To tow a stopped cleaning robot, someone swings up this grip, which otherwise lies folded round the robot's head. It joins two pivoting hubs. From the pivot axis, their sockets lie 213 mm either side of the middle, have 22.1 mm bores, take it from 26 to 64 mm out, and hold it with a 3.5 mm tapping screw from outside at 53 mm. Folded, the sockets point forward and 3° down. The head is 395 mm wide and ends 322 mm ahead; a camera hood in the middle has a face that leans back 13° and lies 343 mm ahead at 150 mm below the axis. Nothing may stand more than 376 mm ahead, the robot's own front. Swung back by 150°, the grip must be at least 200 mm above the axis and stand 100 N of rearward pull. Make 2,000 a year.

Folded and raised positions set the shape. The grip lies 383 mm from the pivot, which puts it 302 mm above the axis when raised. With straight arms it would stand about 393 mm ahead when folded, past the limit. A 35° knee in each arm drops it in front of the head: its front is then 367 mm ahead, and it clears the hood by 3 mm.

One tube bent four times has no joints to work loose. All bends share a 98 mm radius, 4.5 times the diameter, so one die does them. Between the middle two remain 230 mm of straight grip.

The sockets call for 22 mm; I choose a 2 mm wall. At a socket's mouth each arm carries 50 x 0.267 = 13.4 N m on 577 mm³, or 23 MPa, far below what 6063-T6 bears. Anodising keeps hands clean.

The model, in FreeCAD:

```python
"""Handle tube. Origin on the pivot axis; the arms leave along -y."""

import math
import FreeCAD as App
import Part
from FreeCAD import Vector

PILOT = 2.8
SIDES = (1, -1)
HUB_SCREW = 53
TUBE_D, TUBE_WALL, TUBE_X, TUBE_START = 22, 2, 213, 26
TUBE_RUNS = (128, 88)
TUBE_R = 98
TUBE_KNEE = 35
X = Vector(1, 0, 0)
Y = Vector(0, 1, 0)


def lean(height, angle):
    return height * math.tan(math.radians(angle))


def polar(r, angle):
    return r * math.cos(math.radians(angle)), r * math.sin(math.radians(angle))


def rounded_path(points, radius):
    """A wire through the points, its corners rounded."""
    edges = []
    start = points[0]
    for before, at, after in zip(points, points[1:], points[2:]):
        back = (before - at).normalize()
        ahead = (after - at).normalize()
        half = back.getAngle(ahead) / 2
        reach = radius / math.tan(half)
        first = at + back * reach
        last = at + ahead * reach
        middle = at + (back + ahead).normalize() * (radius / math.sin(half) - radius)
        edges.append(Part.LineSegment(start, first).toShape())
        edges.append(Part.Arc(first, middle, last).toShape())
        start = last
    edges.append(Part.LineSegment(start, points[-1]).toShape())
    return Part.Wire(edges)


def rod(path, at, r):
    """A solid round bar along the path."""
    profile = Part.Wire([Part.makeCircle(r, at, -Y)])
    return path.makePipeShell([profile], True, False)


knee = Vector(0, -TUBE_START - TUBE_RUNS[0] - lean(TUBE_R, TUBE_KNEE / 2), 0)
corner = knee - Vector(0, *polar(lean(TUBE_R, TUBE_KNEE / 2) + TUBE_RUNS[1] + TUBE_R, TUBE_KNEE))
arm = [Vector(0, -TUBE_START, 0), knee, corner]

points = [p + X * TUBE_X for p in arm] + [p - X * TUBE_X for p in arm[::-1]]
path = rounded_path(points, TUBE_R)
tube = rod(path, points[0], TUBE_D / 2).cut(rod(path, points[0], TUBE_D / 2 - TUBE_WALL))
for side in SIDES:
    tube = tube.cut(Part.makeCylinder(PILOT / 2, TUBE_D, Vector(side * TUBE_X, -HUB_SCREW, 0), X * side))

result = tube
Part.show(result)
```
